A lifting head hangs on two upright masts, each with a toothed rack. One shaft turns a gear at each rack; design that gear.

- Datum: the mast's inner face, and the shaft's axis across it.
- The rack has module 4 and 20° pressure angle. It reaches 38 mm from the datum face, and its pitch line passes 50 mm from the axis. Both racks stand on the same side of the shaft, with their teeth level.
- The shaft is bright bar, 31.75 mm. A coiled spring pin, 10 × 60 mm, crosses it 55 mm from the datum face.
- A bearing begins 88 mm from the datum face.
- Tooth force: 2.3 kN in normal work, 7.2 kN at the drive's limit, at 0.39 m/s.
- Backlash is adjusted at the bearings.
- Twelve a year.

A pitch radius of 50 mm at module 4 means 25 teeth. The toothed part is 38 mm wide and starts 2 mm from the mast, so about 36 mm bears on the rack.

At the drive's limit, bending at the tooth root is 7200 / (36 × 4 × 0.34) = 147 MPa, which C45 carries without hardening.

A hub 60 mm across extends the gear to 68 mm and takes the pin beside the teeth. It ends 18 mm before the bearing. At 360 Nm the pin sees 11 kN on each side of the shaft.

The blank is turned and bored, then hobbed on that bore so the teeth run true to it. The pin hole is reamed in a jig that centres it on a tooth, so that the same gear meshes at either rack. With 25 teeth a gap lies opposite that tooth, so the tooth is marked, and both gears are pinned with it on the same side of the shaft. Chamfers of 1 mm lead the shaft in. The teeth are cut slightly thin for running clearance.

CAD program (CadQuery, mm):

```python
"""Pinion. Its axis is z; z = 0 is the toothed end, 2 mm from the mast's inner face, and z runs toward the bearing."""

import math
import cadquery as cq


def polar(r, angle, u=0, v=0):
    return u + r * math.cos(math.radians(angle)), v + r * math.sin(math.radians(angle))


SHAFT = 31.75
PIN = 10
MODULE = 4
PINION_TEETH = 25
PRESSURE_ANGLE = 20
BACKLASH = 0.3
TOOTH_PITCH, PINION_R = math.pi * MODULE, MODULE * PINION_TEETH / 2
PINION_FACE = 38
PINION_HUB = 68
PINION_PIN = 53


def involute_gap():
    """The gap between two teeth of a pinion, on +x."""
    base = PINION_R * math.cos(math.radians(PRESSURE_ANGLE))

    def half(radius):
        roll = math.acos(min(base / radius, 1))
        pitch = math.radians(PRESSURE_ANGLE)
        return math.degrees((TOOTH_PITCH + BACKLASH) / 4 / PINION_R + math.tan(roll) - roll - math.tan(pitch) + pitch)

    root, tip = PINION_R - 1.25 * MODULE, PINION_R + MODULE + 0.5
    radii = [base + (tip - base) * k / 6 for k in range(7)]
    return (
        cq.Workplane("XY")
        .spline([polar(r, half(r)) for r in radii])
        .lineTo(tip + 2, 0)
        .lineTo(*polar(tip, -half(tip)))
        .spline([polar(r, -half(r)) for r in reversed(radii[:-1])], includeCurrent=True)
        .lineTo(*polar(root + 0.05, 0.3 - half(base)))
        .lineTo(*polar(root + 0.05, half(base) - 0.3))
        .close()
        .extrude(PINION_FACE)
    )


def pinion_profile():
    tip, bore = PINION_R + MODULE, SHAFT / 2 + 0.01
    return [
        (tip - 1, 0), (tip, 1), (tip, PINION_FACE - 1), (tip - 1, PINION_FACE),
        (30, PINION_FACE), (30, PINION_HUB - 1), (29, PINION_HUB),
        (bore + 1, PINION_HUB), (bore, PINION_HUB - 1), (bore, 1), (bore + 1, 0),
    ]


part = cq.Workplane("XZ").polyline(pinion_profile()).close().revolve(360, (0, 0, 0), (0, 1, 0))

gap = involute_gap()
for k in range(PINION_TEETH):
    part = part.cut(gap.rotate((0, 0, 0), (0, 0, 1), (k + 0.5) * 360 / PINION_TEETH))

part = part.cut(cq.Workplane("YZ").center(0, PINION_PIN).circle(PIN / 2).extrude(PINION_HUB, both=True))  # reamed

result = part
```
